In a toy's walking drive, this small wheel passes the turn from one crank gear to the next, so that both turn the same way. The crank gears have 28 teeth of module 0.5 at 20°, stand 22 mm apart and lie from 14 to 17.5 mm off the drive's middle plane; housing walls at 11.9 to 13.7 mm and 17.8 to 19.6 mm can carry bearings of any bore, split along the shafts' plane. It turns at 210 rpm in silicone grease, a jammed leg can put 0.12 N m on one crank gear, and 900,000 are made a year.

The spacing settles the teeth: 11 mm between centres at module 0.5 leaves 44 - 28 = 16. I mould wheel and shaft as one piece in acetal, which slides well in a plastic housing and needs no separate pin. The split bearings let it drop in from above.

The teeth are 3.5 mm wide, like their neighbours. A jam gives 120 / 7 = 17 N on a tooth, about 33 MPa at its root, which acetal bears for a moment.

Both meshes push the same way, so the stubs share 34 N. At 3 mm diameter and 1.8 mm of wall each, that is 17 / (3 × 1.8) = 3 MPa. The stubs run from 11.9 to 19.6 mm, flush with the outer faces of the walls, and the gate sits on the end of one, where nothing rubs.

CAD program (CadQuery, mm):

```python
"""Idler."""

import math
import cadquery as cq

MODULE = 0.5
PRESSURE = 20
BACKLASH = 0.06
IDLER_T = 16
TRAIN_Y = (14, 17.5)
IDLER_STUB = 3
CASE_Y = 19.6


def polar(radius, angle):
    return radius * math.cos(math.radians(angle)), radius * math.sin(math.radians(angle))


def teeth(plane, count, module=MODULE):
    """An involute wheel's outline, with a gap on the X axis."""
    pitch, slope = module * count / 2, math.radians(PRESSURE)
    base, tip, root = pitch * math.cos(slope), pitch + module, pitch - module * 1.25
    middle, step = 0.6 * base + 0.4 * tip, 360 / count

    def involute(a):
        return math.tan(a) - a

    def half(r):
        return math.degrees((module * math.pi / 2 - BACKLASH) / (2 * pitch) + involute(slope) - involute(math.acos(base / r)))

    outline = plane
    for k in range(count):
        at = (k + 0.5) * step
        start = polar(root, at - half(base))
        outline = outline.lineTo(*start) if k else outline.moveTo(*start)
        outline = (
            outline.lineTo(*polar(base, at - half(base)))
            .threePointArc(polar(middle, at - half(middle)), polar(tip, at - half(tip)))
            .lineTo(*polar(tip, at + half(tip)))
            .threePointArc(polar(middle, at + half(middle)), polar(base, at + half(base)))
            .lineTo(*polar(root, at + half(base)))
        )
    return outline.close()


wheel = teeth(cq.Workplane("XY", origin=(0, 0, TRAIN_Y[0])), IDLER_T).extrude(TRAIN_Y[1] - TRAIN_Y[0])
stub = (
    cq.Workplane("XY", origin=(0, 0, TRAIN_Y[0] - 2.1))
    .circle(IDLER_STUB / 2)
    .extrude(CASE_Y - TRAIN_Y[0] + 2.1)
)

result = wheel.union(stub)
```
